This oil pipe lies along half of a gantry's girder. A hose from the leg feeds its outer end, and a branch near that end supplies a cylinder. Distances run outwards from the girder's middle.

- Inner end: a closed socket for 22 mm tube, with its stop at 2 mm.
- Clips for 22 mm tube, 30 mm wide, at 900 and 3,500 mm.
- Branch: a weld-on sleeve, 54 mm long, centred at 3,297 mm. It surrounds the tube and has a 10 mm way, which points level, away from the girder.
- The hose arrives from below and outside, beyond the last clip.
- Three more pipes lie above at 45 mm spacing. Each turns down 45 mm further out than the one below it.
- Pressure up to 28 MPa, flow 5 L/min.
- 20 a year.

The clips and fittings ask for 22 mm tube. With a 2.5 mm wall in S235, 28 MPa gives 28 x 22 / 5 = 123 MPa, about half of yield.

The pipe is straight for most of its length, then turns down by 45° to meet the hose. The corner lies 3,562 mm from the inner end. With a 66 mm radius the bend begins 27 mm before it, about 20 mm clear of the last clip. After the bend there are 103 mm of straight tube for the hose joint. As the pipes above turn down 45 mm later each, neighbouring ends stand 64 mm apart instead of 45, which gives the joints room.

For the branch I drill 10 mm at 3,295 mm from the end, straight through both walls. The sleeve goes all round the tube and is welded at its ends, so it also closes the hole at the back. At 5 L/min the oil passes at about 1 m/s.

CAD program (build123d, mm):

```python
"""Outer branch pipe.

x runs outwards from the pipe's inner end, which lies 2 mm from the girder's middle; y points down.
"""

import math
from build123d import *

PIPE_D = 22
PIPE_WALL = 2.5
PIPE_R = 66
PIPE_ROW = (-67.5, -22.5, 22.5, 67.5)
GIRDER_PIPE_ANGLE = 45
GIRDER_PIPES = [(3630 + row, 130) for row in PIPE_ROW]  # the bends are stepped, so that the unions stand 64 apart
BRANCH_BORE = 10
CAP_BRANCH = 3295


def pipe_corners(lengths, headings):
    points = [(0, 0)]
    for length, heading in zip(lengths, map(math.radians, headings)):
        points.append((points[-1][0] + length * math.cos(heading), points[-1][1] + length * math.sin(heading)))
    return points


GIRDER_PIPE_CORNERS = [pipe_corners(lengths, (0, GIRDER_PIPE_ANGLE)) for lengths in GIRDER_PIPES]
STANDING = (Align.CENTER, Align.CENTER, Align.MIN)


def drilled(points, d, z0, z1, plane=Plane.XY):
    with Locations(plane.offset(min(z0, z1))), Locations(*points):
        Cylinder(d / 2, abs(z1 - z0), align=STANDING, mode=Mode.SUBTRACT)


corners = GIRDER_PIPE_CORNERS[0]
branch = CAP_BRANCH

with BuildPart() as part:
    with BuildLine() as path:
        FilletPolyline(*corners, radius=PIPE_R)
    with BuildSketch(Plane.YZ):
        Circle(PIPE_D / 2)
        Circle(PIPE_D / 2 - PIPE_WALL, mode=Mode.SUBTRACT)
    sweep(path=path.wire())
    if branch:
        drilled([(branch, 0)], BRANCH_BORE, -PIPE_D, PIPE_D)

result = part.part
```
